Carry a small camera beside a robot's gripper, looking the same way as the fingers. The bracket is clamped between the tool flange and the gripper's coupling, both 63 mm across; their axis is the datum. Four M6 screws on a 50 mm circle and a 6 mm dowel at 25 mm radius pass through it. So does the coupling's pilot, 31.5 mm across and 7 mm long, which must still enter the flange by 2 mm or more. The camera is a 29 mm cube of 70 g with an 18 mm lens and two M3 threads on a diagonal of a 22 mm square. Seen from the gripper with the camera at the top, the dowel is on the right, midway between two screws, and the two threads are at the lower left and upper right. Its connector points at the flange and is 8 mm long; a plug on the flange reaches out to 51 mm. Expect knocks of 100 N. A hundred are needed a year.

The pilot limits the thickness: 7 mm less at least 2 mm leaves 5 mm. I choose 4 mm plate of aluminium 6061-T6, so the pilot still enters the flange by 3 mm and goes on centring the gripper.

The two plugs decide how far out the camera sits. Half the camera, its connector and the plug on the flange add up to 14.5 + 8 + 51 = 73.5 mm. At 84 mm there are 10.5 mm left for the lead.

A flat plate does the whole job, since the lens looks along the flange's axis. It needs no fold and is simply laser cut, tumbled and painted. A disc of 63 mm matches the flange, and an arm 36 mm wide runs out to the camera. The lens passes a 19 mm hole and the pilot a 32 mm one.

The arm has a window of 16 × 20 mm, which leaves two strips of 10 mm. There a 100 N knock on the camera's outer edge gives about 100 MPa, well below the 240 MPa at which the plate yields.

The part in CadQuery (millimetres):

```python
"""Camera bracket."""

import math
import cadquery as cq

CLEARANCE = {3: 3.4, 4: 4.5, 5: 5.5, 6: 6.6, 8: 9}
TOOL_D = 63
TOOL_CIRCLE = 50
TOOL_PILOT = 31.5
BRACKET = 4
BRACKET_WIDTH = 36
CAMERA_OUT = 84
CAMERA_SCREWS = 22


def corners(across_x, across_y):
    return [(i * across_x / 2, j * across_y / 2) for i in (-1, 1) for j in (-1, 1)]


def polar(r, angle):
    return r * math.cos(math.radians(angle)), r * math.sin(math.radians(angle))


def bolt_circle(count, d, start=0):
    return [polar(d / 2, start + 360 * k / count) for k in range(count)]


TOOL_BOLTS = bolt_circle(4, TOOL_CIRCLE, 45)
TOOL_PIN = [(TOOL_CIRCLE / 2, 0)]
CAMERA_BOLTS = [(x, y + CAMERA_OUT) for x, y in corners(CAMERA_SCREWS, CAMERA_SCREWS)[::3]]

arm = (
    cq.Workplane("XY")
    .center(0, (CAMERA_OUT + BRACKET_WIDTH / 2) / 2)
    .rect(BRACKET_WIDTH, CAMERA_OUT + BRACKET_WIDTH / 2)
    .extrude(BRACKET)
    .edges("|Z")
    .fillet(4)
)
window = (
    cq.Workplane("XY")
    .center(0, CAMERA_OUT - 34)
    .rect(16, 20)
    .extrude(BRACKET)
    .edges("|Z")
    .fillet(4)
)

bracket = (
    cq.Workplane("XY")
    .circle(TOOL_D / 2)
    .extrude(BRACKET)
    .union(arm)
    .cut(window)
    .faces(">Z")
    .workplane(origin=(0, 0, BRACKET))
    .pushPoints([(0, 0)])
    .hole(TOOL_PILOT + 0.5)
    .pushPoints(TOOL_BOLTS + TOOL_PIN)
    .hole(CLEARANCE[6])
    .pushPoints([(0, CAMERA_OUT)])
    .hole(19)
    .pushPoints(CAMERA_BOLTS)
    .hole(CLEARANCE[3])
)

result = bracket
```
